- Needed: 40,000 a year, half of them as spares that users fit by hand, without glue.
- This is the only part of a vacuum suction cup that touches the work: glass, wafers and displays at up to 180 °C. It must leave no print and not stick.
- Vacuum of 60 kPa has to act over Ø16. Holding force 12.1 N, payload 3 N. Suction stays on, so a small leak is allowed.
- Depths below are from the working face.
- It sits in a soft rubber body. The lip starts 0.5 deep at Ø17.4 inside and narrows at 30° to the face.
- The rubber's waist is Ø10.8 at its narrowest, 3.4 deep, rounded to 1.7 radius. It may be stretched by a third in fitting.
- A flat stop with a Ø4 air hole lies 10.5 deep; at least 2 mm of travel must remain.

A hard, heat-proof face is wanted that can be changed by hand. PEEK bears 250 °C; acetal would melt. At 40,000 a year moulding beats turning, which would cut away about half of a costly bar.

The face is Ø18. That leaves a 1 mm land outside Ø16 to seal, and a 0.5 mm dish inside spreads the vacuum. The front cone stands at 30° to match the lip, behind a 0.5 mm rim.

The groove's root radius is 1.4, tighter than the waist's 1.7, so the rubber bears on both cones. The rear flange is Ø13.8, which stretches the waist by 28%. Its edges are rounded to 0.25 to spare the rubber.

At 6 mm high the insert has 4.5 mm of travel. The Ø4 bore matches the air hole and widens 0.5° a side toward the face, to draw off its pin. Between bore and groove the wall is about 3.5 mm.

CAD program (build123d, mm):

```python
"""Insert 16."""

from collections import namedtuple
from math import radians, tan
from build123d import *

Insert = namedtuple("Insert", "face_d bore_d height rear_d front_angle rear_angle root_radius dish")
INSERTS = {
    6: Insert(7.5, 2.8, 3, 5.6, 28, 40, 0.7, 0.2),
    8: Insert(9, 3, 3, 6.8, 28, 34, 0.7, 0.2),
    10: Insert(12, 3.5, 3.5, 8, 25, 32, 0.7, 0.2),
    13: Insert(15, 4, 5.5, 12, 30, 54, 1.3, 0.3),
    16: Insert(18, 4, 6, 13.8, 30, 52, 1.4, 0.5),
    20: Insert(22, 8, 8.5, 16.2, 36, 63, 1.6, 0.5),
    25: Insert(27, 4, 7.5, 20, 34, 39, 1.6, 0.5),
    32: Insert(34, 5, 8.5, 25, 30, 34, 1.8, 0.5),
}
RIM = 0.5
RIM_RADIUS = 0.15
REAR_EDGE = 0.5  # thickness of the rear flange's edge
REAR_RADIUS = 0.25  # spares the rubber as the flange is pushed through the waist
BORE_CHAMFER = 0.2  # at the face
BORE_DRAFT = 0.5  # the bore has its size at the back, and widens toward the face
Channel = namedtuple("Channel", "hub_d back_z front_z")
CHANNELS = {25: Channel(8, 1.6, 3.2), 32: Channel(9, 2, 4.3)}
CHANNEL_DRAFT = 2
CHANNEL_RADIUS = 0.7  # at the hub
CHANNEL_BLENDS = (1, 3)  # into the rear and the front cone


def crossing(a, a_angle, b, b_angle):
    """Where two lines meet, each given by a point (r, z) and its angle from the r axis."""
    slope_a, slope_b = tan(radians(a_angle)), tan(radians(b_angle))
    r = (b[1] - a[1] + slope_a * a[0] - slope_b * b[0]) / (slope_a - slope_b)
    return r, a[1] + slope_a * (r - a[0])


def groove(size, back_z=0):
    """Corners of the V round an insert: on the rear flange, at the root and on the front rim."""
    s = INSERTS[size]
    rear, front = (s.rear_d / 2, back_z + REAR_EDGE), (s.face_d / 2, back_z + s.height - RIM)
    return rear, crossing(rear, -s.rear_angle, front, s.front_angle), front


def groove_root(size):
    """Corners between an insert's two cones, as (r, z, corner radius): a round root, or the channel that cores it out."""
    s = INSERTS[size]
    rear, root, front = groove(size)
    if size not in CHANNELS:
        return [(*root, s.root_radius)]
    channel = CHANNELS[size]
    back_foot, front_foot = (channel.hub_d / 2, channel.back_z), (channel.hub_d / 2, channel.front_z)
    return [
        (*crossing(rear, -s.rear_angle, back_foot, -CHANNEL_DRAFT), CHANNEL_BLENDS[0]),
        (*back_foot, CHANNEL_RADIUS),
        (*front_foot, CHANNEL_RADIUS),
        (*crossing(front, s.front_angle, front_foot, CHANNEL_DRAFT), CHANNEL_BLENDS[1]),
    ]


def insert_outline(size):
    """Half section of an insert, as (r, z, corner radius); its back lies on z = 0."""
    s = INSERTS[size]
    rear, _, front = groove(size)
    dish_z = s.height - s.dish
    return [
        (s.bore_d / 2, 0, 0),
        (s.rear_d / 2, 0, REAR_RADIUS),
        (*rear, REAR_RADIUS),
        *groove_root(size),
        (*front, 0),
        (s.face_d / 2, s.height, RIM_RADIUS),
        (size / 2, s.height, 0),  # the land outside the nominal diameter seals on the work
        (s.bore_d / 2 + dish_z * tan(radians(BORE_DRAFT)), dish_z, 0),
    ]


def half_section(outline):
    """A sketch in the plane of the axis, from corners given as (r, z, corner radius)."""
    with BuildSketch(Plane.XZ) as section:
        Polygon(*[corner[:2] for corner in outline], align=None)
        for r, z, radius in outline:
            if radius:
                fillet(section.vertices().sort_by_distance((r, z, 0))[0], radius)
    return section.sketch


size = 16

with BuildPart() as spool:
    revolve(half_section(insert_outline(size)), Axis.Z)
    bore_ends = spool.edges().filter_by(GeomType.CIRCLE).filter_by(Plane.XY).sort_by(SortBy.RADIUS)[:2]
    chamfer(bore_ends.sort_by(Axis.Z)[-1], BORE_CHAMFER)

result = spool.part
```
